This is the main frame of a 6.5 kg quadcopter, 30,000 a year, used from -20 to +40 C by a maker who can't lay up composites. From the centre of its top face (x left, y to the tail), it carries motors at (±154.5, ±154.5) on four M3 screws on a 19 mm circle, in line with x and y, M3 standoffs at (±25, ±100) and (±30, ±42), and a transmitter on a 30.5 mm square of M3 screws centred at y = 73; a 1.52 mm cooling plate with a 7 mm centre hole lies under the middle standoffs, needs air from below, and has screw heads 5.5 mm across and 3 mm high under it at (±15.25, ±15.25), while all eight standoffs must stand level. Each motor pulls up with 38 N at most, and a payload on webbing up to 30 mm wide pulls each side down with 66 N.

The worst load is bending: 38 N at a motor gives 5.4 N m where the arm is 25 mm wide. I mould deck, arms and struts as one piece in PA6-GF30, which leaves no clamped joint at the arm's root to creep.

The section is an open channel 14 mm deep, with a 3 mm skin, 3.2 mm walls and 2.2 mm zigzag ribs, so a plain core forms the underside. Arms taper to 12.5 mm, as the bending moment falls toward the motor. Struts 4.4 mm wide brace them in plan.

A 38 x 11.5 mm slot on each side passes the webbing and leaves a 7 mm bar to carry it. Holes of 5.8 mm take the screw heads and so locate the plate. The end standoffs get seats 1.52 mm high to match it. Four 13 mm vents let air reach it. The sprue lands on a 6 mm pad inside the plate's centre hole, so its stub needs no flush trimming.

The part in CadQuery (millimetres):

```python
"""Body. Deck, side bars, four arms and four struts are one moulding, open and ribbed underneath. It stands on the bosses of its standoffs at z = 0, so the centre of its top face is at (0, 0, 15)."""

import cadquery as cq
from math import cos, radians, sqrt, tan

MOTOR_XY = 154.5  # a square X, 437 over the diagonal
M3_WIDE = 3.4
FLANGE_ROOM = 7.6
HEAD_PILOT = 5.8
BODY_H, FOOT_LIFT, SKIRT_H, SKIRT_DRAFT = 14, 1, 3, 8  # the skirt lies below the mould's parting
WALL, SKIN, RIB, CELL_R, ROOT_R = 3.2, 3, 2.2, 1.2, 0.8  # the ribbed underside
DRAFT, CORE_DRAFT, SHOULDER_R = 1.5, 1, 2.5
PLATE_T = 1.52
POST_SEAT_D = 10.4
POST_BOSS_D = 12
Z_PART = FOOT_LIFT + SKIRT_H
Z_DECK = FOOT_LIFT + BODY_H
Z_CEILING = Z_DECK - SKIN
Z_POST = Z_DECK + PLATE_T
BODY_HALF_W, BODY_HALF_L, BODY_END_HALF_W, BODY_TAPER_Y = 35, 106, 30.5, 76
END_POST, MID_POST = (25, 100), (30, 42)
STACK_PITCH = 30.5  # the 30.5 x 30.5 M3 board pattern
ARM_ROOT, ARM_TIP = (75, 25), (195, 12.5)  # distance from the centre, width
ZIGZAG = (78, 97, 115, 131, 146, 160, 173, 185)  # where an arm's diagonal ribs meet its walls, from the centre
KEEL_X, BULKHEAD_Y, CROTCH = 9, (66, 81), (39, 60)  # the deck's ribs
VENTS, VENT_D, GATE_PAD_D = [(0, 31), (0, -31), (21, 0), (-21, 0)], 13, 6  # air to the heat plate
PAD_D, PAD_BORE = 35, 7
STRUT_W, STRUT_H, STRUT_EDGE, STRUT_ANGLE, STRUT_OFFSET = 4.4, 8, 1.5, 27, 13.5  # its centre line passes this far outside the motor's axis
SIDE_BAR_X, SIDE_BAR_W, SIDE_SLOT_HALF_L, SIDE_GROOVE = 53.5, 7, 19, 2.2  # a payload's strap goes round the two side bars
TIE_SLOT, TIE_SLOT_SIZE = (27, 69), (10, 6)
MOTOR_PCD = 19  # four M3 on the 19 mm motor circle
VTX_Y = 73
VTX_VENT = (13, 20, 82)
CORNERS = [(1, -1), (1, 1), (-1, 1), (-1, -1)]


def fourfold(*points):
    return [(sx * x, sy * y) for x, y in points for sx, sy in CORNERS]


def nearest(wire, x, y):
    """The wire's vertex nearest to a point."""
    return min(wire.Vertices(), key=lambda v: (v.Center() - cq.Vector(x, y, 0)).Length)


def rounded(corners):
    """An outline through (x, y, corner radius) points."""
    wire = cq.Wire.makePolygon([cq.Vector(x, y, 0) for x, y, _ in corners], close=True)
    for x, y, r in corners:
        if r:
            wire = wire.fillet2D(r, [nearest(wire, x, y)])
    return wire


def drafted(wire, z, height, draft, edge=0):
    """A prism from the height z that narrows by the draft on its way up, or down if height is negative. With edge: its top is rounded so."""
    prism = cq.Solid.extrudeLinear(wire, [], cq.Vector(0, 0, height), draft).translate(cq.Vector(0, 0, z))
    return prism.fillet(edge, prism.faces(">Z").Edges()) if edge else prism


def peg(d, at, z, height, draft=CORE_DRAFT):
    """A round boss or core pin, d across at the height z."""
    return cq.Solid.makeCone(d / 2, d / 2 - abs(height) * tan(radians(draft)), abs(height), cq.Vector(*at, z), cq.Vector(0, 0, height))


def grown(wire, by):
    """An outline moved out, or in if by is negative."""
    return wire.offset2D(by)[0]


def band(start, end, width):
    """The plan of a rib or strut."""
    start, end = cq.Vector(*start, 0), cq.Vector(*end, 0)
    side = (end - start).normalized().cross(cq.Vector(0, 0, width / 2))
    return cq.Wire.makePolygon([start + side, end + side, end - side, start - side], close=True)


def quartered(shape):
    """A shape and its mirror images in the other three quarters."""
    return [shape, shape.mirror("XZ"), shape.mirror("YZ"), shape.rotate(cq.Vector(0, 0, 0), cq.Vector(0, 0, 1), 180)]


def all_round(quarter):
    """The corners of a whole outline, from those between +x and +y."""
    half = quarter + [(-x, y, r) for x, y, r in quarter[::-1]]
    return half + [(-x, -y, r) for x, y, r in half]


def on_arm(along, across):
    """A point along the diagonal of the rear left arm, and across it toward the tail."""
    return (along - across) / sqrt(2), (along + across) / sqrt(2)


def arm_width(along):
    return ARM_ROOT[1] + (ARM_TIP[1] - ARM_ROOT[1]) * (along - ARM_ROOT[0]) / (ARM_TIP[0] - ARM_ROOT[0])


def arm_edge(x, side):
    """The point at x on the arm's inner (1) or outer (-1) edge."""
    (x0, y0), (x1, y1) = (on_arm(s, side * w / 2) for s, w in (ARM_ROOT, ARM_TIP))
    return x, y0 + (y1 - y0) * (x - x0) / (x1 - x0)


def on_strut(x):
    """The point at x on the strut's centre line."""
    return x, MOTOR_XY + (x - MOTOR_XY) * tan(radians(STRUT_ANGLE)) + STRUT_OFFSET / cos(radians(STRUT_ANGLE))


DECK_END = [(BODY_HALF_W, BODY_TAPER_Y, 60), (BODY_END_HALF_W, BODY_HALF_L, 6)]
DIAGONAL = MOTOR_XY * sqrt(2)
PADS = fourfold((MOTOR_XY, MOTOR_XY))
POSTS = fourfold(END_POST, MID_POST)
STACK = fourfold((STACK_PITCH / 2, STACK_PITCH / 2))
VTX_SCREWS = [(x, VTX_Y + y) for x, y in STACK]


def body_plan():
    """Deck, side bars, arms and motor pads, at the parting."""
    outline = rounded(all_round([(*arm_edge(SIDE_BAR_X, -1), 12), (*arm_edge(MOTOR_XY, -1), 0), (*arm_edge(MOTOR_XY, -1)[::-1], 0), (*arm_edge(BODY_HALF_W, 1), 6), *DECK_END]))
    plan = (
        cq.Workplane("XY").add(outline).toPending().extrude(-1)
        .pushPoints(PADS).circle(PAD_D / 2).extrude(-1)
        .faces(">Z").val().outerWire()
    )
    return plan.fillet2D(8, [nearest(plan, *p) for p in fourfold(arm_edge(MOTOR_XY, -1), arm_edge(MOTOR_XY, -1)[::-1])])


def body_cells():
    """The hollows between the ribs of the underside"""
    wall_x, slot_y = BODY_HALF_W - WALL / 2, SIDE_SLOT_HALF_L + WALL / 2
    zigzag = [on_arm(along, (-1) ** k * (arm_width(along) - WALL) / 2) for k, along in enumerate(ZIGZAG)]
    pad_ribs = [(on_arm(DIAGONAL - PAD_D / 2, 0), on_arm(DIAGONAL + PAD_D / 2, 0)), (on_arm(DIAGONAL, -PAD_D / 2), on_arm(DIAGONAL, PAD_D / 2))]
    ribs = [((KEEL_X, 0), (KEEL_X, BODY_HALF_L)), ((0, MID_POST[1]), MID_POST), (MID_POST, arm_edge(SIDE_BAR_X, -1)),
            ((0, BULKHEAD_Y[0]), (KEEL_X, BULKHEAD_Y[0])), ((KEEL_X, BULKHEAD_Y[1]), (wall_x, BULKHEAD_Y[1])), (arm_edge(SIDE_BAR_X, -1), zigzag[0]), *zip(zigzag, zigzag[1:]), *pad_ribs]
    walls = [((wall_x, 0), (wall_x, MID_POST[1])), ((0, slot_y), (SIDE_BAR_X, slot_y)), (MID_POST, CROTCH)]
    hollow = (
        cq.Workplane("XY").add(grown(body_plan(), -WALL)).toPending().extrude(-1)
        .pushPoints(PADS).circle(PAD_D / 2).cutBlind(-1)
        .pushPoints(PADS).circle(PAD_D / 2 - WALL + 0.5).extrude(-1)
        .pushPoints(PADS).circle(PAD_BORE / 2 + 1.6).cutBlind(-1)
    )
    for lines, width in ((ribs, RIB), (walls, WALL)):
        for line in lines:
            for rib in quartered(cq.Solid.extrudeLinear(band(*line, width), [], cq.Vector(0, 0, -1))):
                hollow = hollow.cut(rib)
    hollow = (
        hollow.pushPoints(POSTS).circle(POST_BOSS_D / 2).cutBlind(-1)
        .pushPoints([(SIDE_BAR_X, 0), (-SIDE_BAR_X, 0)]).rect(2 * (SIDE_BAR_X - BODY_HALF_W), 2 * slot_y).cutBlind(-1)
    )
    grooves = (
        cq.Workplane("XY")
        .pushPoints([(SIDE_BAR_X - SIDE_BAR_W / 2, 0), (SIDE_BAR_W / 2 - SIDE_BAR_X, 0)])
        .slot2D(2 * SIDE_SLOT_HALF_L, SIDE_GROOVE, 90)
    )
    depth = Z_CEILING - FOOT_LIFT
    cells = [drafted(grown(grown(cell.outerWire(), -CELL_R), CELL_R), FOOT_LIFT, depth, CORE_DRAFT, ROOT_R) for cell in hollow.faces(">Z").vals()]
    cells += [drafted(groove, FOOT_LIFT, depth, CORE_DRAFT, ROOT_R / 2) for groove in grooves.vals()]
    return cells + [peg(d, place, 0, Z_CEILING) for places, d in ((POSTS, FLANGE_ROOM), (PADS, PAD_BORE + 0.5)) for place in places]


slot = rounded([(x, y, 2.5) for x, y in ((BODY_HALF_W, -SIDE_SLOT_HALF_L), (SIDE_BAR_X - SIDE_BAR_W, -SIDE_SLOT_HALF_L), (SIDE_BAR_X - SIDE_BAR_W, SIDE_SLOT_HALF_L), (BODY_HALF_W, SIDE_SLOT_HALF_L))])
strut = band(on_strut(END_POST[0] - 3), on_strut(MOTOR_XY - STRUT_OFFSET), STRUT_W)

body = cq.Workplane("XY")
for height, draft in ((Z_DECK - Z_PART, DRAFT), (-SKIRT_H, SKIRT_DRAFT)):
    opening = drafted(grown(slot, abs(height) * tan(radians(draft))), Z_PART + height, -height, draft)
    body = body.union(drafted(body_plan(), Z_PART, height, draft)).cut(opening).cut(opening.mirror("YZ"))
body = body.faces(">Z").edges().fillet(SHOULDER_R)

struts = quartered(drafted(strut, Z_PART, STRUT_H, DRAFT, STRUT_EDGE))
seats = [peg(POST_SEAT_D, post, Z_CEILING, Z_POST - Z_CEILING) for post in fourfold(END_POST)]
feet = [peg(POST_SEAT_D, post, FOOT_LIFT, -FOOT_LIFT, SKIRT_DRAFT) for post in POSTS]
for bosses in (struts, seats, feet):
    body = body.union(cq.Compound.makeCompound(bosses))
body = body.union(peg(GATE_PAD_D, (0, 0), Z_DECK, PLATE_T, SKIRT_DRAFT))
body = body.cut(cq.Compound.makeCompound(body_cells()))

through = Z_POST - Z_CEILING
r = MOTOR_PCD / 2
motor_screws = [(x + dx, y + dy) for x, y in PADS for dx, dy in ((r, 0), (0, r), (-r, 0), (0, -r))]
holes = cq.Workplane("XY", origin=(0, 0, Z_CEILING))
for places, d in ((VENTS, VENT_D), (PADS, PAD_BORE), (STACK, HEAD_PILOT), (VTX_SCREWS + POSTS + motor_screws, M3_WIDE)):
    holes = holes.pushPoints(places).circle(d / 2).extrude(through)
holes = holes.pushPoints([(side * TIE_SLOT[0], TIE_SLOT[1]) for side in (1, -1)]).slot2D(*TIE_SLOT_SIZE, 90).extrude(through)
vtx_vent = (
    cq.Workplane("XY", origin=(0, VTX_VENT[2], Z_CEILING))
    .rect(*VTX_VENT[:2]).extrude(through)
    .edges("|Z").fillet(4)
)  # air for the transmitter

result = body.cut(holes).cut(vtx_vent)
```
